A truck's tiller swivels on a vertical spindle and tilts back by 80°; this part joins both motions. Datum: swivel axis and the spindle's top face, which is 48 mm across, with a 17.8 x 4 mm spigot, a 13 mm bore for leads and two M8 threads at 16 mm to either side. The tilt pin is 16 mm thick, 2 mm in front of the axis and 69 mm up. The arm is a 60 x 50 mm tube, 63 mm over its bushes, with 18 mm of tail below the pin. Upright, it must rest on a 12 mm cross pin, 27 mm in front and 97 mm up; lowered, on the part itself. A gas spring's M10 foot stands 18 mm behind the axis; a 12 x 36 x 10 mm switch is centred 28 mm in front and 24 mm aside, and held by two M4 screws, one at its middle and one 12 mm further forward. Hands push with 300 N, 430 mm from the tilt pin. 300 a year.

Two cheeks, a floor and a stop for the lowered arm make a clevis with a stepped inside. Milled from solid, most of the block would become chips. Investment casting in A356 gives the whole form at once at 300 a year, and only the holes are drilled afterwards.

The cheeks are 15 mm thick and 64 mm apart, which leaves the bushes 0.5 mm a side. The floor is 18 mm, enough for the 5 mm spigot recess, the two M8 screws and the threads of gas spring and switch.

At the rear a cast lip slopes to the arm's angle at 80°, so the tube lies on a face and not on an edge. It sits about 60 mm from the tilt pin and takes 300 x 430 / 60 = 2.2 kN. In the upright position the cross pin, only 28 mm above the tilt pin, takes 4.6 kN. It is pressed through both cheeks, which see 13 MPa. Outer edges are rounded by 4 mm for hands.

The part in CadQuery (millimetres):

```python
"""Tiller base."""

import math
import cadquery as cq

SIDES = (-1, 1)
CLEAR = {3: 3.4, 4: 4.5, 5: 5.5, 6: 6.6, 8: 9, 10: 11, 12: 13.5, 16: 17.5, 22: 22.3}
SEAT = {8: 7.97, 12: 11.97, 20: 19.97, 40: 39.96, 45: 44.96}  # reamed or bored undersize, for pressed pins


def tan(degrees):
    return math.tan(math.radians(degrees))


SWIVEL_Y, BASE_Z, BASE_W, BASE_FLOOR, BASE_GAP = 232, 961, 94, 18, 64
HINGE_Y, HINGE_Z, HINGE_D = 234, 1030, 16
TILLER_DROP = 80  # degrees by which the arm tilts back from upright
CAM_X = -24
SWITCH_Y = 260
SWITCH_BOLTS = [(0, 0), (0, 12)]
BASE_OUTLINE = [(-90, 0), (52, 0), (50, 115, 46), (-24, 115, 42), (-62, 57, 60), (-90, 38, 10)]
ARM_Y = 228
ARM_D = 50
STRUT_FOOT = (214, 1016)
UPRIGHT_STOP = (ARM_Y + ARM_D / 2 + 6, 1058)
SPINDLE_BORE = 13


def outline(points):
    """A face through (u, v) or (u, v, radius) corners."""
    sketch = cq.Sketch().polygon([p[:2] for p in points + points[:1]])
    for u, v, radius in (p for p in points if len(p) > 2):
        sketch = sketch.vertices(cq.selectors.NearestToPointSelector((u, v, 0))).fillet(radius).reset()
    return sketch


def slab(points, width):
    """An outline in the YZ plane, extruded to a width centred on x = 0."""
    return cq.Workplane("YZ", origin=(-width / 2, 0, 0)).placeSketch(outline(points)).extrude(width)


def cross_holes(diameter, y, z):
    return cq.Workplane("YZ", origin=(-BASE_W / 2, 0, 0)).center(y, z).circle(diameter / 2).extrude(BASE_W)


def floor_holes(diameter, points):
    return cq.Workplane("XY").pushPoints(points).circle(diameter / 2).extrude(BASE_FLOOR)


def drilled(diameter, depth):
    """A blind hole that ends in the drill's point."""
    r = diameter / 2
    return (
        cq.Workplane("XZ")
        .polyline([(0, 0), (r, 0), (r, depth), (0, depth + r * tan(31))])
        .close()
        .revolve(360, (0, 0, 0), (0, 1, 0))
    )


def lip(y):
    """A point of the base's lip, on which the lowered arm lies."""
    drop = (HINGE_Y - ARM_Y + ARM_D / 2) / math.sin(math.radians(TILLER_DROP))
    return y, HINGE_Z - BASE_Z - drop + (HINGE_Y - SWIVEL_Y - y) / tan(TILLER_DROP)


def tiller_base_casting():
    """About the swivel axis, underside at z = 0."""
    steps = [(-100, 34), (-82, 34, 2), (-80, 42, 2), (-72, 42, 2)]
    gap = [*steps, (*lip(-70), 2), (*lip(-56), 4), (-46, BASE_FLOOR, 10), (70, BASE_FLOOR), (70, 130), (-100, 130)]
    body = (
        slab(BASE_OUTLINE, BASE_W)
        .edges()
        .filter(lambda e: abs(e.Center().x) > BASE_W / 2 - 1 and e.Center().z > 1)
        .fillet(4)
    )
    room = (
        slab(gap, BASE_GAP)
        .edges()
        .filter(lambda e: abs(e.Center().x) > 1 and e.Center().z < lip(-100)[1])
        .fillet(1.5)
    )
    return body.cut(room)


result = (
    tiller_base_casting()
    .cut(cross_holes(HINGE_D, HINGE_Y - SWIVEL_Y, HINGE_Z - BASE_Z))
    .cut(cross_holes(SEAT[12], UPRIGHT_STOP[0] - SWIVEL_Y, UPRIGHT_STOP[1] - BASE_Z))
    .cut(floor_holes(CLEAR[8], [(s * 16, 0) for s in SIDES]))
    .cut(drilled(18, 5))
    .cut(floor_holes(SPINDLE_BORE, [(0, 0)]))
    .cut(floor_holes(4, [(CAM_X, SWITCH_Y - SWIVEL_Y + y) for _, y in SWITCH_BOLTS]))
    .cut(floor_holes(10, [(0, STRUT_FOOT[0] - SWIVEL_Y)]))
)
```
